Inside the mouth of a harmonic drive's flexible gear, this ring passes the wave from a set of balls to the teeth, and is bent 0.36 mm out of round by two lobes that travel at 3,500 rpm. Taking the plane of the ball centres as datum, the gear's 61.34 mm bore ends 4.57 mm above, its tooth band runs from there to 6.4 mm below, and only 0.53 mm of steel lies under the teeth. Twenty-three 5.556 mm balls run on a 53.28 mm circle in a cage 55.7 mm outside; each lobe carries about 2.5 kN at peak torque, the bearing is greased, and 5,000 a year are needed.

The gear's rim is too thin to hold its shape between balls, so this ring has to back it up and still bend twice a turn. It is 100Cr6, turned, hardened and ground round.

A width of 9.015 mm supports most of the 11 mm tooth band and stops just short of the mouth. The wall is 1.25 mm under the groove and 1.70 mm at the lands. The wave stresses the lands, 0.89 mm from the neutral line, by about 3 × 210,000 × 0.36 × 0.89/29.9² = 226 MPa, well within hardened bearing steel.

The outside is 61.341 mm, matched from 0 to 0.004 mm tight in the gear. No heavier press is needed, since the sprung oval grips the ring, and it can still be drawn out for repair. The groove has a 2.9 mm radius and is 0.45 mm deep.

CAD program (CadQuery, mm):

```python
"""Wave outer ring."""

import math

import cadquery as cq

EDGE = 0.3
WAVE_BORE = 45.212
WAVE_D = 61.341
WAVE_OUTER_W = 9.015
BALL_D = 5.556
BALL_CIRCLE = (WAVE_BORE + WAVE_D) / 2
GROOVE_R, GROOVE_H, BALL_PLAY = 2.9, 0.45, 0.005  # once fitted; the balls' grade sets the gear's backlash
LAND_EDGE = 0.15
CAM_PRESS = 0.015  # a k5 seat: 80 MPa of hoop stress in the inner ring


def ball_race(side):
    """The radii of a ball groove's bottom and of its lands: side is 1 in the outer ring and -1 in the inner ring."""
    stretch = CAM_PRESS / 2 if side < 0 else 0  # what the cam adds to the inner ring
    race = BALL_CIRCLE / 2 + side * (BALL_D + BALL_PLAY) / 2 - stretch
    return race, race - side * GROOVE_H


side = 1
back_d = WAVE_D
width = WAVE_OUTER_W

race, land = ball_race(side)
back = back_d / 2
top = width / 2
groove_z = math.sqrt(GROOVE_R**2 - (GROOVE_R - GROOVE_H) ** 2)  # half the groove's width at the lands

result = (
    cq.Workplane("XZ")
    .moveTo(land, -groove_z)
    .lineTo(land, -top + LAND_EDGE)
    .lineTo(land + LAND_EDGE, -top)
    .lineTo(back - EDGE, -top)
    .lineTo(back, -top + EDGE)
    .lineTo(back, top - EDGE)
    .lineTo(back - EDGE, top)
    .lineTo(land + LAND_EDGE, top)
    .lineTo(land, top - LAND_EDGE)
    .lineTo(land, groove_z)
    .threePointArc((race, 0), (land, -groove_z))
    .close()
    .revolve(360, (0, 0, 0), (0, 1, 0))
)
```
